Two battery packs (82 x 213 x 44 mm, 1.75 kg) lie side by side on the flat top of a spray drone's moulded tank, 92 mm from centre to centre, and each needs a holder from which it comes out by hand at the rear. On the holder's centre line the tank has M4 threads 39 mm behind the middle and 88 mm ahead of it, whose distance strays by 1.3 mm, and two 25 mm straps pass beneath in grooves. Foam lines the holder, 5 mm thick below, 1.5 mm at the sides and 2.5 mm at the ends; the pack's plug begins 11 mm above its base at the rear, full thrust with an empty tank presses the pack down with 63 N, and 600 holders are needed a year.

At 600 a year, sheet that is laser cut and bent needs no tool of its own. I take 1.2 mm 5052-H32, which bends well at a 1.5 mm radius.

The side walls are 47 mm high and cover most of the pack. They stand 85.6 mm apart inside, so 0.3 mm is left between pack and foam on each side, and the pack slides. Outside, the tray is 88 mm wide, which leaves room for the straps between neighbours. The end lips are 216.6 mm apart and squeeze their foam 28%, so the pack can't shuttle. They are only 13 mm high. The pack lifts over them, and its plug clears the rear one by 4 mm.

The lips are 70 mm wide and the walls stop short of them, so no two bends meet at a corner.

Hands reach in past the cut edges, and the straps bend over the tops of the walls. Left sharp from the laser, these edges would cut skin and fray the straps, so 0.25 mm comes off every one. The flat blank is brushed on both faces before it is bent, which reaches the slots too and needs no tool of its own. The program gives this size as a note for the drawing, and doesn't model it.

One screw has a round hole. The other has a slot with 2 mm of travel each way, for the tank's 1.3 mm. Six slanted slots in the floor save 11 g.

The part in OpenSCAD (millimetres):

```openscad
// Battery tray.

$fn = 96;

eps = 0.01;

CLEAR_4 = 4.5;
TANK_FLOAT = 2;  // each way in the front screw's slot, for a tank that shrinks 1% more or less

TRAY_T = 1.2;
TRAY_BEND = 1.5;
TRAY_X = 44;
TRAY_Y = 103;
TRAY_H = 47;
TRAY_CORNER = 5;

TRAY_LIP_Y = 109.5;
TRAY_LIP_W = 70;
TRAY_LIP_H = 13;

TRAY_SLOT = [60, 10];
TRAY_SLOT_YS = [-60, -40, -20, 0, 62, 82];
TRAY_SLOT_ANGLE = 20;
TRAY_SCREW_YS = [-88, 39];


// Centred on x, standing on y = 0.
module rounded_rectangle(width, height, r) {
    translate([-width / 2 + r, r])
        offset(r = r)
            square([width - 2 * r, height - 2 * r]);
}

// A slot along x, by the distance between its end centres.
module slot(centers, d) {
    hull()
        for (side = [-1, 1])
            translate([side * centers / 2, 0])
                circle(d = d);
}

module tray_cutouts() {
    for (y = TRAY_SLOT_YS)
        translate([0, y])
            rotate(TRAY_SLOT_ANGLE)
                slot(TRAY_SLOT[0] - TRAY_SLOT[1], TRAY_SLOT[1]);
    translate([0, TRAY_SCREW_YS[1]])
        circle(d = CLEAR_4);
    translate([0, TRAY_SCREW_YS[0]])
        rotate(90)
            slot(2 * TANK_FLOAT, CLEAR_4);
}

// The section of a sheet that is bent up at both sides, before its walls are cut to height.
module channel(half, height) {
    difference() {
        rounded_rectangle(2 * half, 3 * height, TRAY_BEND + TRAY_T);
        translate([0, TRAY_T])
            rounded_rectangle(2 * (half - TRAY_T), 3 * height, TRAY_BEND);
    }
}

// A channel along y, its walls cut to height with rounded top corners.
module bent_sheet(half, height, length) {
    intersection() {
        rotate([90, 0, 0])
            linear_extrude(length + 2 * eps, center = true)
                channel(half, height);
        rotate([90, 0, 90])
            linear_extrude(2 * half + 2 * eps, center = true)
                translate([0, -height])
                    rounded_rectangle(length, 2 * height, TRAY_CORNER);
    }
}

module tray() {
    difference() {
        union() {
            bent_sheet(TRAY_X, TRAY_H, 2 * TRAY_Y);
            rotate([0, 0, 90])
                bent_sheet(TRAY_LIP_Y, TRAY_LIP_H, TRAY_LIP_W);
        }
        translate([0, 0, -eps])
            linear_extrude(TRAY_T + 2 * eps)
                tray_cutouts();
    }
}

tray();
```
